A wire feeder has to stand behind the elbow of a welding robot, and this piece carries it. Measure Y rearward from the elbow axis and X sideways from the forearm's axis.

The elbow offers a flat shelf that reaches from X -38 to 48 and ends at Y 109, with four M8 threads at X ±22, Y 64 and 96. A belt cover ends at Y 50, and nothing may stand in front of that. The feeder sits on four insulating feet with M6 threads in their undersides, at X -7.5 and 102.5, Y 212.5 and 392.5. Feeder, wire and conduit together load it with 100 N, in the middle of the feet. The arm starts and stops hard, so keep a good reserve. Expect spatter and dust. 400 a year.

Shelf and feet are both flat, so one flat plate does the job: S355, 5 mm thick, laser-cut and powder-coated.

The load hangs 302.5 - 109 = 194 mm beyond the shelf, which makes 19 N m there. The plate is 138 mm wide at that line, but the shelf backs only 86 mm of it. Counting those alone, the stress is 19,000/(86 x 5²/6) = 53 N/mm². Even three times the load makes 159, less than half the yield point of 355. It sags by about 0.9 mm; a 3 mm plate would sag 4.6 times as much.

The outline starts at Y 52, 2 mm behind the belt cover. It widens on the feeder's side from 100 to 178 mm, because the feet stand off to that side, and ends at Y 448. Between the feet a window of 60 x 150 mm saves weight where the bending is small. Four 9 mm holes take the shelf's screws, four of 6.6 mm those of the feet.

The part in CadQuery (millimetres):

```python
"""Feeder bracket."""

import cadquery as cq

CLEAR = {3: 3.4, 4: 4.5, 5: 5.5, 6: 6.6, 8: 9, 10: 11, 12: 13.5, 16: 18}


def grid(wide, high, centre=(0, 0)):
    return [(centre[0] + a * wide / 2, centre[1] + b * high / 2) for a, b in ((1, 1), (-1, 1), (-1, -1), (1, -1))]


SHELF_SCREWS = grid(44, 32, (0, 80))

FEEDER_X = (-45, 140)
FEEDER_Y = (185, 420)
BRACKET_THICK = 5
FEEDER_CENTRE = (sum(FEEDER_X) / 2, sum(FEEDER_Y) / 2)
FEEDER_FEET = grid(110, 180, FEEDER_CENTRE)
BRACKET = [(-40, 52, 6), (60, 52, 6), (138, 170, 20), (138, 448, 8), (-40, 448, 8)]

bracket = cq.Workplane("XY").polyline([(x, y) for x, y, _ in BRACKET]).close().extrude(BRACKET_THICK)
for x, y, radius in BRACKET:
    corner = cq.selectors.NearestToPointSelector((x, y, BRACKET_THICK / 2))
    bracket = bracket.edges("|Z").edges(corner).fillet(radius)

window = (
    cq.Workplane("XY")
    .box(60, 150, BRACKET_THICK, centered=(True, True, False))
    .edges("|Z")
    .fillet(20)
    .translate((*FEEDER_CENTRE, 0))
)

result = (
    bracket.faces(">Z")
    .workplane(origin=(0, 0, 0))
    .pushPoints(SHELF_SCREWS)
    .hole(CLEAR[8])
    .pushPoints(FEEDER_FEET)
    .hole(CLEAR[6])
    .cut(window)
)
```
